An oven's square vacuum chamber, of 4.76 mm stainless steel, has strip heaters on its side walls only. This part carries heat from half a heater round the corner to the roof or, turned over, the floor. From the chamber's axis and the heater's middle, x runs outward, z up, y lengthwise.

- Chamber faces: x = 157.2 and z = 157.2 mm, corner radius 10.8 mm.
- Heater: 38 x 267 mm, upright, centred on y = 0, z = 0, up to 300 W.
- Heat must arrive within 25 mm of x = 0.
- Spring clamps use M5 studs with 12 x 1 mm heads: on the side at y = ±26, z = 75; on the roof at x = 50, y = -42 and 10. The part goes on along x, over fitted studs.
- M4 stud, 5.5 mm foot: side, y = -44, z = 25.
- Floor leg: 16 mm diameter, x = 108, y = 49 to 52, with 6 mm kept free round it for its weld.
- Welded hoop: face at y = -72.
- About 330 °C at most, to be tested.
- 1,600 a year.

Stainless steel leads heat sideways poorly, so the part has to do it. Pure aluminium 3.04 mm thick conducts 3.04 × 229 / (4.76 × 16) = 9 times as much as the wall.

It is one laser-cut blank with one bend. The inside radius of 10.8 mm matches the chamber's corner, so both legs can lie flat. The angle is 132 mm wide, which leaves 6 mm for the hoop's weld. Its upright leg starts 1.5 mm above the heater's middle, and its wing ends 22 mm from the chamber's.

The side holes are 16 mm, 2 mm clear of the stud heads all round. Aluminium grows about 160 × 0.000006 × 300 = 0.3 mm more than the steel, so it can slide under its clamps. On the wing the studs stand across the fitting direction. There I cut 16 mm slots, open at the wing's end, so that it slides in past them.

A 32 mm notch clears the leg and its weld. A 6.5 mm hole passes the small stud.

CAD program (build123d, mm):

```python
"""Mirrored spreader."""

from build123d import *

BEAD = 6  # room beside a fillet weld
BORE, WALL, WALL_R = 304.8, 4.76, 6
HALF = BORE / 2 + WALL
LEG_D = 16
LEG_X = 108
SPREADER_W, SPREADER_T, SPREADER_GAP, SPREADER_HOLE = 132, 3.04, 3, 16
WING_X, WING_NOTCH, WING_BRACE_X = 22, 32, 50  # the spreaders' wings on roof and floor, cut back for the legs
BRACE_SPAN = 52
BRACE_UP = (-75, 75)
HEATED = HALF + SPREADER_T  # from the axis to the faces that the heaters lie on
POCKET_OFFSET = 33
BULB_CLIP_UP = 25
BULB_STUD_HOLE = 6.5
CLIP_OFFSET = 11
SIDES = (-1, 1)


def folded(points, thick, radius):
    """Section of bent stock: one face runs through the points, and the metal lies to its left."""
    path = [Vector(*p) for p in points]
    left = [(b - a).normalized().rotate(Axis.Z, 90) for a, b in zip(path, path[1:])]
    mitres = [left[0], *((a + b) / (1 + a.dot(b)) for a, b in zip(left, left[1:])), left[-1]]
    back = [p + m * thick for p, m in zip(path, mitres)]
    section = Face(Wire.make_polygon(path + back[::-1]))
    for p, q, a, b in zip(path[1:], back[1:], left, left[1:]):
        outer, inner = (p, q) if a.cross(b).Z > 0 else (q, p)
        for corner, r in ((outer, radius + thick), (inner, radius)):
            section = section.fillet_2d(r, [section.vertices().sort_by_distance(corner)[0]])
    return section


def make_heat_spreader():
    """Angle of pure aluminium under half a heater: it leads the heat round the corner to the middle of roof or floor. Origin: the chamber's axis."""
    section = folded([(HEATED, SPREADER_GAP / 2), (HEATED, HEATED), (WING_X, HEATED)], SPREADER_T, WALL_R + WALL)
    with BuildPart() as spreader:
        extrude(Plane.XZ * section, SPREADER_W / 2, both=True)
        with BuildSketch(Plane.YZ.offset(HALF)):
            with Locations(*[(s * BRACE_SPAN / 2, BRACE_UP[1]) for s in SIDES]):
                Circle(SPREADER_HOLE / 2)
            with Locations((POCKET_OFFSET + CLIP_OFFSET, BULB_CLIP_UP)):
                Circle(BULB_STUD_HOLE / 2)
        with BuildSketch(Plane.XY.offset(HALF)):  # the wing slides in past the leg and its brace's studs
            with Locations((0, -SPREADER_W / 2)):
                RectangleRounded(2 * (LEG_X + BEAD) + LEG_D, 2 * WING_NOTCH, BEAD)
            with Locations(*[(0, (WING_NOTCH + s * BRACE_SPAN) / 2) for s in SIDES]):
                SlotCenterToCenter(2 * WING_BRACE_X, SPREADER_HOLE)
        extrude(amount=SPREADER_T, mode=Mode.SUBTRACT)
    return spreader.part


with BuildPart() as spreader:
    add(make_heat_spreader())
    mirror(about=Plane.XZ, mode=Mode.REPLACE)

result = spreader.part
```
